Two interlock shafts, 12 mm thick, pass through the back of our sheet-steel box, in its upper and lower left corners. Design one bracket that carries either: 4,000 a year.

Measure from the shaft's axis and the inside of the back. In the upper corner the roof is 66.3 mm away and the side wall 51.3; in the lower one the side wall is 66.3 and the floor 51.3. The shaft runs in two plastic bushes, 16 mm thick and 1.8 long, with rims 22 x 2. Its thrust washers face outward at 4 and 195.1 mm. Crank screws turn from 202.8 mm on.

Keep clear of a 2 mm plate under the roof, 59 to 139 mm from the back, a liner on the upper side wall up to 30 mm above the axis, and a door stay that ends 13 mm right of the lower axis, 20 below it.

A forced handle pulls the shaft sideways with 1.2 kN at 214 mm; pulling at the box adds 300 N endways.

The shaft needs two bearings almost 200 mm apart and a path for 1.2 kN into thin walls. I bend a C from 2 mm S355 and weld it into the corner, then coat it with the box.

The rear ear lies on the back. The web, 17 mm beside the axis, meets one wall, and the front ear meets both, so the pull reaches the walls in the plane of the sheet. The two corners have the same distances, only swapped, so the same bracket fits the other one after a quarter turn.

The pull acts 15 mm in front of the front bearing, which therefore sees 1.3 kN: 1,300 / (16 x 1.8) = 45 MPa on the edge of its hole.

Both bush rims sit between the ears and take thrust both ways, with 0.7 mm of end play. The front ear ends 3 mm behind the crank screws.

One corner of that ear is cut off, which clears the liner above and the door stay below. A notch in the web clears the plate under the roof.

The part in CadQuery (millimetres):

```python
"""Lock bracket. Welded into a corner: its rear ear to the back, its web to one wall and its front ear to both. It takes the shaft's thrust both ways.

Drawn for the upper corner, with z up. The origin is on the shaft's axis at the outside of the back; the program's depths run from there toward -y. The brief's run from the inside, which is at y = -1.2.
"""

import cadquery as cq

HEIGHT = 400
FACE = 300
SHEET = 1.2
PLATE = 2
KNOB_Z = 241
EYES = [(x, -100) for x in (-300, 300)]
PITCH = 45
OPERATOR_D = 145
SEAT = 50
POLES = [KNOB_Z + k * PITCH for k in (-2, -1, 0, 1)]  # N, L1, L2, L3
LINK_RISE = 26
PLUG_Z = sum(POLES) / 4 - LINK_RISE
RAIL_SPAN = 240
LOCK_OUT = 20
LOCK_TOP, LOCK_LOW = (PLUG_Z + s * (RAIL_SPAN / 2 + LOCK_OUT) for s in (1, -1))
BUSH_D = 16
BRACKET_SIDE = 17
BRACKET_LOW = 14
EAR = SEAT + OPERATOR_D + 6


def window(size, radius, place, reach):
    return (
        cq.Workplane("YZ")
        .center(*place)
        .rect(*size)
        .extrude(reach, both=True)
        .edges("|X")
        .fillet(radius)
    )


top, wall, side, low = HEIGHT - SHEET - LOCK_TOP, SHEET - LOCK_LOW, BRACKET_SIDE, BRACKET_LOW
bend = 2 * PLATE  # outside radius

bracket = (
    cq.Workplane("XY", origin=(0, 0, -low))
    .moveTo(wall, -EAR)
    .lineTo(side - bend, -EAR)
    .tangentArcPoint((side, -EAR + bend), relative=False)
    .lineTo(side, -SHEET - bend)
    .tangentArcPoint((side - bend, -SHEET), relative=False)
    .lineTo(-BUSH_D, -SHEET)
    .lineTo(-BUSH_D, -SHEET - PLATE)
    .lineTo(side - bend, -SHEET - PLATE)
    .tangentArcPoint((side - PLATE, -SHEET - bend), relative=False)
    .lineTo(side - PLATE, -EAR + bend)
    .tangentArcPoint((side - bend, -EAR + PLATE), relative=False)
    .lineTo(wall, -EAR + PLATE)
    .close()
    .extrude(top + low)
)

# clear of the liner and the door stay
corner = (
    cq.Workplane("XZ")
    .polyline([(wall, -low), (-BUSH_D / 2, -low), (wall, top - 30)])
    .close()
    .extrude(EAR)
)
bore = cq.Workplane("XZ").circle((BUSH_D + 0.3) / 2).extrude(FACE, both=True)

result = (
    bracket.cut(corner)
    .cut(window((24, 2 * (top - 2 * BUSH_D)), 2, (0, top), side))  # clear of the fold between back and roof
    .cut(window((100, 10), 2, (EYES[0][1], top), side))  # clear of the plate under the roof
    .cut(bore)
)
```
